The wearer leans against a thin metal back plate all day; pad it. Straps and bolts carry every load, the pad none. Ten a year, each with a cloth facing of the same outline.

Positions are from the centre line and the height of the lowest bolt pair.
- Plate: its sides run from ±140 at −52 to ±122 at 203 and ±120 at 373.
- M5 heads, which a driver must reach with the pad in place: ±26 at 0 and 305; ±10 at 364 and 392; ±98 at 311 and 338.
- Shoulder webbing, 25 mm wide, comes off the plate and rises from ±61 at 265 to ±88 at 401.
- Lower straps, 25 mm wide and 1.5 thick, lie on the plate at height 0 from ±14 outward, and come forward at ±140.
- The hip belt's upper edge can stand as high as 8.
- A carrying handle crosses above 403, and a gloved hand has to get under it.

Since nothing pulls on it, the pad can be a single flat layer of 8 mm foam, cut by laser and stuck to the plate. The same outline serves for the cloth.

It reaches about 10 mm or more past the plate's sides, which keeps those metal edges off the wearer. At the bottom its middle ends at 17 mm, 9 above the belt's highest place, and two wings run down beside that gap.

The straps need their own ways through, or they would pull on the foam. Two slanting windows, 28 mm wide at the foot and 30 at the top, follow the shoulder webbing. Openings of 28 × 34 mm let the lower straps out. On their way there these straps run under the wings for about 30 mm, from the wing's inner edge to the opening. Leave the foam unstuck there, from −15 to 15 in height: it gives way to 1.5 mm of webbing, but stuck down it would bar the strap or be pulled by it.

The lowest bolts lie free below the pad's edge. Every other one has an 11 mm hole, wide enough for an M5 button head and its driver, so the frame can be retightened without peeling the pad off. At ±98, 338 a separate round hole would leave only 1.7 mm of foam beside the slanting window, and that would tear. So this hole runs out into the window, 11 mm wide. A notch 110 mm wide, from 403 upward, makes room for the hand. Apart from the notch's mouth, the outer corners are rounded to 22 mm.

The part in FreeCAD (millimetres):

```python
"""Back pad. Foam, or its cloth facing. It only pads: the straps' webbing passes through it to the plate.

Y is up, and the brief's height 0 is at y = 1197.
"""

import math

import FreeCAD as App
import Part
from FreeCAD import Vector

CHAIN_Z = 1575
FOAM_T = 8
SPINE_SPAN = (985, 1600)
CROSSBAR_BOLTS = [(x, CHAIN_Z + z) for x in (-10, 10) for z in (-14, 14)]
LOWER_STRAP_Z = 1197
TRAY_BOLTS = [(x, z) for z in (LOWER_STRAP_Z, 1502) for x in (-26, 26)]  # the lower pair lies clear of the pad
GRIP_W = 110
HOOP_X = 98
HOOP_TOP = 1658
HOOP_R = 70
HOOP_BOLTS = [(x, z) for x in (-HOOP_X, HOOP_X) for z in (1508, 1535)]


def outline(points, radius):
    """A polygon with round corners, as a face on XY."""
    corners = [Vector(x, y, 0) for x, y in points]
    arcs = []
    for i, p in enumerate(corners):
        a = (corners[i - 1] - p).normalize()
        b = (corners[(i + 1) % len(corners)] - p).normalize()
        half = a.getAngle(b) / 2
        reach = radius / math.tan(half)
        middle = p + (a + b).normalize() * (radius / math.sin(half) - radius)
        arcs.append((p + a * reach, middle, p + b * reach))
    edges = []
    for i, (start, middle, end) in enumerate(arcs):
        edges.append(Part.LineSegment(arcs[i - 1][2], start).toShape())
        edges.append(Part.Arc(start, middle, end).toShape())
    return Part.Face(Part.Wire(edges))


def both_sides(half):
    return half + [(-x, y) for x, y in half[::-1]]


def block(xs, ys, zs, radius):
    """A rectangle with round corners, extruded between two heights."""
    face = outline([(xs[0], ys[0]), (xs[1], ys[0]), (xs[1], ys[1]), (xs[0], ys[1])], radius)
    face.translate(Vector(0, 0, zs[0]))
    return face.extrude(Vector(0, 0, zs[1] - zs[0]))


def about(width, middle=0):
    return middle - width / 2, middle + width / 2


def hoop_slot(side, d, thickness):
    """The upper hoop bolt's hole, run out towards the middle."""
    y0, y1 = about(d, HOOP_BOLTS[-1][1])
    inner, outer = side * 80, side * HOOP_X
    start, end = Vector(outer, y0, 0), Vector(outer, y1, 0)
    tip = Vector(outer + side * d / 2, HOOP_BOLTS[-1][1], 0)
    sides = Part.makePolygon([end, Vector(inner, y1, 0), Vector(inner, y0, 0), start])
    wire = Part.Wire([Part.Arc(start, tip, end).toShape()] + sides.Edges)
    return Part.Face(wire).extrude(Vector(0, 0, thickness))


thickness = FOAM_T
up = Vector(0, 0, thickness)

pad = outline(both_sides([(92, 1214), (150, 1005), (194, 1115), (150, 1310), (130, 1570), (72, 1646)]), 22).extrude(up)

# grip notch
pad = pad.cut(block(about(GRIP_W), (SPINE_SPAN[1], HOOP_TOP + HOOP_R), (0, thickness), 20))

for side in (-1, 1):
    window = outline([(side * x, z) for x, z in ((47, 1458), (75, 1458), (102, 1591), (72, 1591))], 3)
    pad = pad.cut(window.extrude(up))
    pad = pad.cut(block(about(28, side * 140), about(34, LOWER_STRAP_Z), (0, thickness), 3))
    pad = pad.cut(hoop_slot(side, 11, thickness))  # the upper hoop bolt's hole runs out into the slanting window

# bolt and driver pass through both layers
for x, y in CROSSBAR_BOLTS + TRAY_BOLTS + HOOP_BOLTS[::2]:  # the upper hoop bolts have their slots
    pad = pad.cut(Part.makeCylinder(11 / 2, thickness, Vector(x, y, 0)))

result = pad.removeSplitter()
Part.show(result)
```
